This part carries three live contact fingers on a contactor's earthed rocking shaft, a 20 mm square tube. Measure from the shaft's axis and the middle pole.

- Poles: 50 mm pitch. Each finger's steel seat is 20.4 mm wide, from 27 mm ahead to 25 behind, with a 12 mm nose reaching 39 ahead. An M5 stud 20 mm ahead holds it, with a 10 mm washer underneath, and pulls up with 81 N. Its hexagon head ends 5.7 mm below the face that the washer bears on.
- Tube: 5.5 mm holes in its top at 25 and 75 mm each side, for earthed screws.
- Return spring: 12 mm outside, 9.4 inside, pushing up with 29 N, 84.5 mm to the right and 24 ahead. It must sit square with the shaft 10° open.
- Live copper ropes loop down behind the tube.
- Room along the tube: from 92 mm left to 95 right.

Live to earthed metal: 5.5 mm through air, 6.3 along surfaces. Dusty air, 40 °C, warm copper. 2,000 a year; our moulds have no side cores.

One BMC moulding, pressed in a hot mould, spaces and insulates all three poles. This thermoset stays firm under clamped, warm metal. Every feature draws along one direction, with draft, mostly 1°.

A 6 mm plate lies on the tube. Three tongues, 20.8 mm wide, support the seats from nose to heel. The stud's pull bends a tongue by 81 N x 6 mm, or about 4 MPa.

Walls 3 mm thick and 6 high stand beside the seats with 0.2 mm of play. They keep the seats straight and lengthen the surface path to the earthed nuts between poles.

The stud's washer comes within 5 mm of the tube, too near by itself. A 9 mm skirt down the tube's front makes the path from the stud's head over 7 mm. The rear skirt is 22 mm deep, 2 mm past the tube's underside, and screens it from the ropes.

At the right, a lug carries the return spring on a face tilted 10°, with a tapered pip inside the coils.

The part in build123d (millimetres):

```python
"""Shaft insulator. y and z run from the shaft's axis, with the front toward -y and z up; the middle pole is at x = 193.5."""

from math import radians, sin, tan
from build123d import *

DRAFT = 1
PLAY = 0.2
CLEAR = {3: 3.4, 4: 4.5, 5: 5.5, 6: 6.6, 8: 9, 10: 11}  # clearance holes
SWING = 10
SHAFT_A = 20
SHAFT_TOP = SHAFT_A / 2
INSULATOR_X, INSULATOR_T, SKIRT, INSULATOR_RIB, RIB_T = (105, 287), 6, 14, 22, 3
INSULATOR_TOP = SHAFT_TOP + INSULATOR_T
RETURN_X = 278
RETURN_SEAT = (-24, 8)
POLE_PITCH = 50
POLES = [143.5 + k * POLE_PITCH for k in range(3)]
INSULATOR_BOLTS = [POLES[0] + (k - 0.5) * POLE_PITCH for k in range(4)]
SEAT_T = 2
SEAT_GAP = 16.4
SEAT_Y = (-27, 25)
SEAT_NOSE_Y = -39
STUD_Y = -20
ON_END = (Align.CENTER, Align.CENTER, Align.MIN)
HANGING = (Align.CENTER, Align.CENTER, Align.MAX)


def outline(corners):
    """A face from its corners (a, b) or (a, b, radius)."""
    points, arcs, edges = [Vector(*c[:2]) for c in corners], [], []
    for corner, before, p, after in zip(corners, points[-1:] + points, points, points[1:] + points):
        back, on, r = (before - p).normalized(), (after - p).normalized(), sum(corner[2:])
        half = radians(back.get_angle(on)) / 2
        arcs.append((p + back * (r / tan(half)), p + (back + on).normalized() * (r / sin(half) - r), p + on * (r / tan(half))))
    for (_, _, last), (start, middle, end) in zip(arcs[-1:] + arcs, arcs):
        if (start - last).length > 1e-6:
            edges.append(Edge.make_line(last, start))
        if (end - start).length > 1e-6:
            edges.append(Edge.make_three_point_arc(start, middle, end))
    face = Face(Wire(edges))
    return face if face.normal_at().Z > 0 else -face


def oblong(a, b, radius=0):
    """A rectangle between the limits a and b."""
    return outline([(a[0], b[0], radius), (a[1], b[0], radius), (a[1], b[1], radius), (a[0], b[1], radius)])


def prism(face, plane, start, end, taper=0, mode=Mode.ADD):
    """Extrudes a face between two offsets of a plane; a taper narrows it toward the end."""
    face = plane.offset(start) * face
    extrude(face if end > start else -face, abs(end - start), taper=taper, mode=mode)


def pad(x, y, start, end, radius=0, mode=Mode.ADD):
    """A moulded block or pocket along z, drafted toward its end."""
    prism(oblong(x, y, radius), Plane.XY, start, end, DRAFT, mode)


def cored(plane, spots, diameter, depth):
    """Moulded holes that widen from a plane upward."""
    with Locations(*[plane.location * Pos(*spot) for spot in spots]):
        Cone(diameter / 2, diameter / 2 + depth * tan(radians(0.6 * DRAFT)), depth, align=ON_END, mode=Mode.SUBTRACT)


inner, (left, right) = SHAFT_TOP + PLAY, INSULATOR_X
cheek = SEAT_GAP / 2 + SEAT_T + PLAY
with BuildPart() as insulator:
    plan = [(left, SKIRT), (left, -SKIRT)]
    for x in POLES:
        plan += [(x - cheek, -SKIRT), (x - cheek, SEAT_NOSE_Y, 2), (x + cheek, SEAT_NOSE_Y, 2), (x + cheek, -SKIRT)]
    plan += [(2 * RETURN_X - right, -SKIRT), (2 * RETURN_X - right, RETURN_SEAT[0] - 9, 6), (right, RETURN_SEAT[0] - 9, 6), (right, SKIRT)]
    for x in POLES[::-1]:
        plan += [(x + cheek, SKIRT), (x + cheek, SEAT_Y[1], 2), (x - cheek, SEAT_Y[1], 2), (x - cheek, SKIRT)]
    prism(outline(plan), Plane.XY, SHAFT_TOP, INSULATOR_TOP, DRAFT)
    pad(INSULATOR_X, (-SKIRT, -inner), SHAFT_TOP, 1)
    pad(INSULATOR_X, (inner, SKIRT), SHAFT_TOP, -SHAFT_TOP - 2)
    edge = SKIRT - INSULATOR_T * tan(radians(DRAFT))
    ends = [left + SKIRT - edge, *[x + side * cheek for x in POLES for side in (-1, 1)], right - SKIRT + edge]
    for a, b in zip(ends[::2], ends[1::2]):  # walls that locate the seats and lengthen the creepage
        wall = [(a, -edge), (b, -edge), (b, edge), (b - RIB_T, edge), (b - RIB_T, RIB_T - edge), (a + RIB_T, RIB_T - edge), (a + RIB_T, edge), (a, edge)]
        prism(outline(wall), Plane.XY, INSULATOR_TOP, INSULATOR_RIB, DRAFT)
    with BuildPart() as boss:  # seat of the return spring, level at rest
        with Locations((RETURN_X, RETURN_SEAT[0], SHAFT_TOP)):
            Cone(7, 7.5, 5, align=HANGING)
        split(bisect_by=Plane(Pos(RETURN_X, *RETURN_SEAT) * Rot(SWING, 0, 0)))
        with Locations((RETURN_X, RETURN_SEAT[0], SHAFT_TOP)):
            Cone(2.5, 4, 5, align=HANGING)
    cored(Plane.XY.offset(SHAFT_TOP), [(x, STUD_Y) for x in POLES] + [(x, 0) for x in INSULATOR_BOLTS], CLEAR[5], INSULATOR_T)

result = insulator.part
```
